Wet steel chips fall down a chute into a drawer, and the coolant has to run on into an open tank below. Design the pan of that drawer.

Take the pan's front wall as zero and measure backward; heights are from the runners' shelves. The shelves leave 300 mm free between them, and their side guides stand 346 mm apart. The chute ends 141 mm up, over the first 90 mm, and is 220 mm wide. The tank is open from 70 to 500 mm back and 286 mm wide; a pump stands from 520 mm on. A front panel is welded to the pan's front wall, overlapping it from 100 to 120 mm up. It must hold at least 12 litres of chips and pass up to 10 l/min of coolant without flooding. Yearly need: 150.

The pan is 470 mm long, 344 mm wide and 120 mm high. That leaves 1 mm to each guide, 18 mm of flat floor on each shelf, 21 mm under the chute and 50 mm to the pump. Inside it holds 466 × 340 × 118 mm, or 18.7 litres.

I make it of 2 mm DC01, cut by laser with its strainer, folded up on four sides and welded at the corners so that coolant leaves only through the floor holes.

The strainer is 8 × 7 holes of 3 mm at 30 mm pitch. It begins 163 mm from the front, behind the place where the chips land, so the heap doesn't start on top of it, and it lies wholly over the open tank. The holes total 396 mm². At 10 l/min they need about 24 mm of coolant above them, so the pan still drains with half of them blocked.

CAD program (FreeCAD, mm):

```python
"""Drawer pan.

x runs backward and z up; the pan's front wall stands at x = -390, the runners' shelves lie at z = 400, and y = 0 is midway between the guides."""

import math

import FreeCAD as App
import Part
from FreeCAD import Vector

FRONT = -390
SHEET = 2
PAN_Z, PAN_TOP, PAN_END, PAN_HALF = 400, 520, 80, 172


def block(x, y, z):
    """A box between pairs of coordinates."""
    return Part.makeBox(abs(x[1] - x[0]), abs(y[1] - y[0]), abs(z[1] - z[0]), Vector(min(x), min(y), min(z)))


def folded(u, z, top, t, at):
    """The section of a sheet bent up at both ends of u; at(u, z) gives the point in space."""
    r = t  # inside radius
    low, high, bend_z = u[0] + r + t, u[1] - r - t, z + r + t
    k = math.sqrt(0.5)

    def line(a, b):
        return Part.makeLine(at(*a), at(*b))

    def bend(centre, side, radius):
        return Part.Arc(
            at(centre + side * radius, bend_z),
            at(centre + side * radius * k, bend_z - radius * k),
            at(centre, bend_z - radius),
        ).toShape()

    edges = [
        line((u[0], top), (u[0], bend_z)),
        bend(low, -1, r + t),
        line((low, z), (high, z)),
        bend(high, 1, r + t),
        line((u[1], bend_z), (u[1], top)),
        line((u[1], top), (u[1] - t, top)),
        line((u[1] - t, top), (u[1] - t, bend_z)),
        bend(high, 1, r),
        line((high, z + t), (low, z + t)),
        bend(low, -1, r),
        line((u[0] + t, bend_z), (u[0] + t, top)),
        line((u[0] + t, top), (u[0], top)),
    ]
    return Part.Face(Part.Wire(edges))


def pan(x, half, z, top, t):
    """A floor with four walls folded up; the corners are welded shut."""
    ends = folded(x, z, top, t, lambda u, w: Vector(u, 2 * t - half, w))
    sides = folded((-half, half), z, top, t, lambda u, w: Vector(x[0] + 2 * t, u, w))
    parts = [
        ends.extrude(Vector(0, 2 * half - 4 * t, 0)),
        sides.extrude(Vector(x[1] - x[0] - 4 * t, 0, 0)),
    ]
    for side in (-1, 1):
        parts.append(block(x, (side * half, side * (half - t)), (z + 2 * t, top)))
    for wall in ((x[0], x[0] + t), (x[1] - t, x[1])):
        parts.append(block(wall, (t + 0.2 - half, half - t - 0.2), (z + 2 * t, top)))
    return parts[0].multiFuse(parts[1:]).removeSplitter()


drawer = pan((FRONT, PAN_END), PAN_HALF, PAN_Z, PAN_TOP, SHEET)

# strainer over the tank
holes = [
    Part.makeCylinder(1.5, SHEET, Vector(-120 + 30 * (i - 3.5), 30 * (j - 3), PAN_Z))
    for i in range(8)
    for j in range(7)
]
drawer = drawer.cut(Part.makeCompound(holes))

result = drawer
Part.show(result)
```
